We need the foremost frame in a survey drone's nose. It holds the front end of the shelf from which the camera turret hangs, and backs up the nose skin, which slides on from ahead.

Take heights from the shelf's underside and widths from the centreline. The shelf is 6 mm thick and enters the frame with a tab 100 mm wide. Inside the skin there is a rounded space about 280 mm wide, from 97 mm below to 92 mm above; it widens toward the rear. Two pairs of 4 mm air hoses pass through at 64 mm each side, 30 mm below the shelf.

The turret weighs 3.2 kg. Reckon with 100 N on this frame in a hard landing. The nose can get damp. 24 a year.

A 100 N load on a frame this size is light, so the frame is a flat piece of 6 mm birch plywood, cut by laser and sealed against damp. At 24 a year a cutting file beats any tool.

The outline follows the inside of the skin with 0.1 mm to spare. I take it at the frame's front face, where the nose is narrower, so a square-cut edge fits.

The shelf's slot is 6.2 mm high and runs 1.55 mm past the tab at each end, which keeps its rounded corners clear of the tab's square ones. Below it a window of 160 × 52 mm lets the air hoses through, and above it a second one of 170 × 45 mm saves weight. Strips of 14 and 16 mm remain between slot and windows to carry the shelf. Window corners have 20 mm radii, so that no crack starts there.

CAD program (CadQuery, mm):

```python
"""Nose frame, drawn flat: x is the width from the centreline and y the height, with the shelf's underside at y = 480."""

import math
import cadquery as cq

SIDES = (1, -1)
BOND = 0.1  # glue between two faces
PANEL = 6
CHORD_Z = 578  # the wing's chord plane, and the parting of belly, deck and hatch
NOSE_Z = 470  # tip of the nose
HULL_WALL, BELLY_DRAFT = 2, 0.046
HULL_CORNERS = {1: 42, -1: 55}
NOSE_JOINT_Y, HATCH_JOINT_Y = -1110, -330
MID_BODY = (222, 227, 341, NOSE_Z, CHORD_Z, 635)
HULL = [
    (-1455, 0, 0, NOSE_Z, NOSE_Z, NOSE_Z, NOSE_Z),
    (-1440, 34, 32, 448, NOSE_Z, 477, 494),
    (-1400, 73, 69, 422, NOSE_Z, 495, 524),
    (-1320, 128, 123, 389, NOSE_Z, 530, 564),
    (-1220, 174, 173, 364, NOSE_Z, 562, 595),
    (NOSE_JOINT_Y, 203, 208, 350, NOSE_Z, CHORD_Z, 616),
    (-1010, 216, 221, 343, NOSE_Z, CHORD_Z, 628),
    (-880, *MID_BODY),
    (HATCH_JOINT_Y, *MID_BODY),
    (100, *MID_BODY),
    (300, 214, 219, 347, NOSE_Z, CHORD_Z, 634),
    (430, 186, 191, 354, NOSE_Z, CHORD_Z, 623),
    (550, 140, 145, 363, NOSE_Z, CHORD_Z, 601),
]
NOSE_FRAME_Y = -1293
SLOT_R = 1.55
SHELF_Z = 480
SHELF_TAB = 100


def bisect(values, t):
    """How many of the rising values are at or below t."""
    return sum(value <= t for value in values)


def between(rows, t):
    """The row at t, on curves that pass through the given rows and never overshoot them."""
    steps = [b[0] - a[0] for a, b in zip(rows, rows[1:])]
    rates = [[(v - u) / h for u, v in zip(a, b)] for a, b, h in zip(rows, rows[1:], steps)]
    slopes = [rates[0], *([2 * p * q / (p + q) if p * q > 0 else 0 for p, q in zip(a, b)] for a, b in zip(rates, rates[1:])), rates[-1]]
    k = min(max(bisect([r[0] for r in rows], t) - 1, 0), len(steps) - 1)
    h, s = steps[k], (t - rows[k][0]) / steps[k]
    return [(1 + 2 * s) * (1 - s) ** 2 * a + s * (1 - s) ** 2 * h * p + s * s * (3 - 2 * s) * b + s * s * (s - 1) * h * q
            for a, b, p, q in zip(rows[k], rows[k + 1], slopes[k], slopes[k + 1])]


def evenly(values, steps, count):
    """So many values, equally far apart when measured by the steps between the given ones."""
    run = [0]
    for step in steps:
        run.append(run[-1] + step)
    spread = []
    for k in range(count):
        s = run[-1] * k / (count - 1)
        i = min(bisect(run, s), len(steps)) - 1
        spread.append(values[i] + (values[i + 1] - values[i]) * ((s - run[i]) / steps[i]))
    return spread


def curve(points):
    return cq.Edge.makeSpline(points, parameters=list(range(len(points))))


def pod_row(rows, y):
    tip = rows[0][0]
    return between([(math.sqrt(r[0] - tip), *r[1:]) for r in rows], math.sqrt(y - tip))[1:]


def pod_quarter(rows, corners, y, parting, side):
    """Points of a fuselage's or boom's outer face at y, from the parting to the crown or keel."""
    low, high, keel, foot, top, crown = pod_row(rows, y)
    (x0, x1), (start, end) = (low, high)[::side], ((max(top, parting), crown) if side > 0 else (foot, keel))
    if abs(start - parting) < 0.01:
        x0, start = x1, parting
    p, q = ((16 + (1.6 * size / corners[side]) ** 4) ** 0.25 for size in (x1, abs(end - start)))
    fine = [cq.Vector(x0 + (x1 - x0) * k / 8, y, (start - parting) * k / 8) for k in range(8) if start != parting]
    for k in range(121):
        t = math.pi / 4 * (1 - math.cos(math.pi * k / 120))
        rise = (end - start) * math.sin(t) ** (2 / q)
        fine.append(cq.Vector((x1 + BELLY_DRAFT * min(rise, 0)) * math.cos(t) ** (2 / p) if k < 120 else 0, y, start - parting + rise))
    steps = [b - a for a, b in zip(fine, fine[1:])]
    turns = [0, *(a.getAngle(b) for a, b in zip(steps, steps[1:]))]
    size = sum(s.Length for s in steps)
    return evenly(fine, [s.Length + 0.22 * size * t for s, t in zip(steps, turns)], 13)


def pod_section(rows, corners, y, parting, side, depth):
    """Half the outline at y, moved into the body by depth, square to its face."""
    here = pod_quarter(rows, corners, y, parting, side)
    behind = pod_quarter(rows, corners, y + 0.05, parting, side)
    points = []
    for k, p in enumerate(here):
        if k == len(here) - 1:
            along = cq.Vector(-1, 0, 0)
        elif k == 0:
            along = here[1] - p
        else:
            along = (here[k + 1] - p).normalized() + (p - here[k - 1]).normalized()
        points.append(p + along.cross(behind[k] - p).normalized() * (depth * side))
    points[0] = cq.Vector(points[0].x, points[0].y, 0)
    return points + [cq.Vector(-p.x, p.y, p.z) for p in points[-2::-1]]


def pod(rows, corners, span, parting, depth, count):
    """A fuselage or boom between two values of y, with its parting on z = 0."""
    first, last = span
    fine = [first + (last - first) * (k / 300) ** 1.5 for k in range(301)]
    sizes = [pod_row(rows, y) for y in fine]
    steps = [math.hypot(v - u, 3 * math.dist(a, b)) for u, v, a, b in zip(fine, fine[1:], sizes, sizes[1:])]
    wires = []
    for k, y in enumerate(evenly(fine, steps, count)):
        halves = [pod_section(rows, corners, y, parting, side, depth) for side in SIDES]
        if k in (0, count - 1):
            halves = [[cq.Vector(p.x, halves[0][len(points) // 4].y, p.z) for p in points] for points in halves]
        upper, lower = halves
        wires.append(cq.Wire.assembleEdges([curve(upper), curve([upper[-1], *lower[-2:0:-1], upper[0]])]))
    return cq.Solid.makeLoft(wires)


def nose_body(depth):
    return pod(HULL, HULL_CORNERS, (HULL[0][0] + 1, NOSE_JOINT_Y + 10), NOSE_Z, depth, 16)


def frame_outline(skins, y, parting):
    """The room between an upper and a lower face at y, as a wire in (x, z)."""
    halves = []
    for side, skin in zip(SIDES, skins):
        u0, u1, v0, v1 = skin._uvBounds()
        points = []
        for k in range(49):
            low, high = 0, 1
            for _ in range(18):
                middle = (low + high) / 2
                _normal, p = skin.normalAt(u0 + (u1 - u0) * k / 48, v0 + (v1 - v0) * middle)
                low, high = (middle, high) if p.y < y else (low, middle)
            points.append(cq.Vector(p.x, p.z + parting, 0))
        halves.append(sorted((points, points[::-1]), key=lambda line: side * line[0].x)[1])
    upper, lower = halves
    right, left = (cq.Vector(min(a.x, b.x, key=abs), parting, 0) for a, b in ((upper[0], lower[-1]), (upper[-1], lower[0])))
    return cq.Wire.assembleEdges([curve([right, *upper[1:-1], left]), curve([left, *lower[1:-1], right])])


def hull_outline(y):
    skins = [face for face in nose_body(HULL_WALL + BOND).Faces() if face.geomType() == "BSPLINE"]
    return frame_outline(sorted(skins, key=lambda face: face.Center().z, reverse=True), y, NOSE_Z)


def window(x, y, radius):
    """A rounded opening between two values of x and two of y, as deep as the panel."""
    return (
        cq.Workplane("XY")
        .center((x[0] + x[1]) / 2, (y[0] + y[1]) / 2)
        .rect(abs(x[1] - x[0]), abs(y[1] - y[0]))
        .extrude(PANEL)
        .edges("|Z")
        .fillet(radius)
    )


def around(middle, size):
    return middle - size / 2, middle + size / 2


def shelf_slot():
    return window(around(0, SHELF_TAB + 2 * SLOT_R), (SHELF_Z - BOND, SHELF_Z + PANEL + BOND), SLOT_R)


def plate(outline, openings, thick):
    flat = cq.Workplane("XY").add(outline).toPending().extrude(thick)
    for opening in openings:
        flat = flat.cut(opening)
    return flat


openings = [shelf_slot(), window((-85, 85), (500, 545), 20), window((-80, 80), (412, 464), 20)]

result = plate(hull_outline(NOSE_FRAME_Y), openings, PANEL)
```
